- Purpose: to part low foliage ahead of a trailing castor wheel, on the wheel's right-hand side, so that shoots are not drawn under the tyre.
- Datum: the wheel's axle, at the tyre's middle plane. Travel is forward at 0.8 m/s.
- Tyre: 670 mm in diameter, 190 mm wide, with lugs.
- The fork leg's outer face is 125 mm to the right. It offers an M12 screw on the axle line and an M8 thread 60 mm forward and 125 mm up.
- A shield on the left side does the same work there; neither may cross the middle plane.
- The lower edge must stay at least 100 mm above the soil, which is 335 mm below the axle.
- Wet branches and grit rub along it all season.
- 20 a year.

Branches would soon rub paint through, so this is bare stainless sheet, laser-cut and folded once. It is 4 mm thick because it is held only near the axle and reaches 410 mm forward.

The flat side lies on the fork leg and runs from 35 mm behind the axle to 300 mm ahead. There it turns inward by about 40° and passes in front of the tyre, ending 35 mm short of the middle plane. The slanted face pushes shoots aside instead of stopping them. The fold begins far enough forward to clear the tyre's shoulder.

The sheet is 335 mm high, from 185 mm below the axle to 150 mm above, so its lower edge runs 150 mm over the soil. The axle's M12 screw passes a 13.5 mm hole and holds the shield as well. A second hole, 9 mm for the M8, stops it turning about the axle.

The model, in FreeCAD:

```python
"""Right castor shield."""

import FreeCAD as App
import Part
from FreeCAD import Vector

X = Vector(1, 0, 0)
Z = Vector(0, 0, 1)
CLEAR = {3: 3.4, 4: 4.5, 5: 5.5, 6: 6.6, 8: 9, 10: 11, 12: 13.5, 14: 15.5}
FORK_T = 15
FORK_IN = 110
CASTOR_SHIELD_T = 4
SHIELD_BOLT = (60, 125)


def folded(path, t, radius, height):
    """A strip of thickness t, folded once along this centre line to the left with the inside radius."""
    start, bend, end = path
    before = Z.cross((bend - start).normalize())
    after = Z.cross((end - bend).normalize())
    to_start = before * (t / 2)
    to_bend = (before + after) * (t / 2 / (1 + before.dot(after)))
    to_end = after * (t / 2)
    inside, outside = bend + to_bend, bend - to_bend

    section = Part.makePolygon([
        start - to_start, outside, end - to_end,
        end + to_end, inside, start + to_start,
        start - to_start,
    ])
    strip = Part.Face(section).extrude(Z * height)
    for corner, r in ((inside, radius), (outside, radius + t)):
        middle = corner + Z * (height / 2)
        edges = [e for e in strip.Edges if e.CenterOfMass.distanceToPoint(middle) < 0.01]
        strip = strip.makeFillet(r, edges)
    return strip


def castor_shield():
    """Parts the foliage ahead of the wheel."""
    x = FORK_IN + FORK_T + CASTOR_SHIELD_T / 2
    path = [Vector(x, -35, -185), Vector(x, 300, -185), Vector(35, 410, -185)]
    shield = folded(path, CASTOR_SHIELD_T, 5, 335)
    return shield.cut([
        Part.makeCylinder(CLEAR[12] / 2, 10, Vector(x - 5, 0, 0), X),
        Part.makeCylinder(CLEAR[8] / 2, 10, Vector(x - 5, *SHIELD_BOLT), X),
    ])


result = castor_shield()
Part.show(result)
```
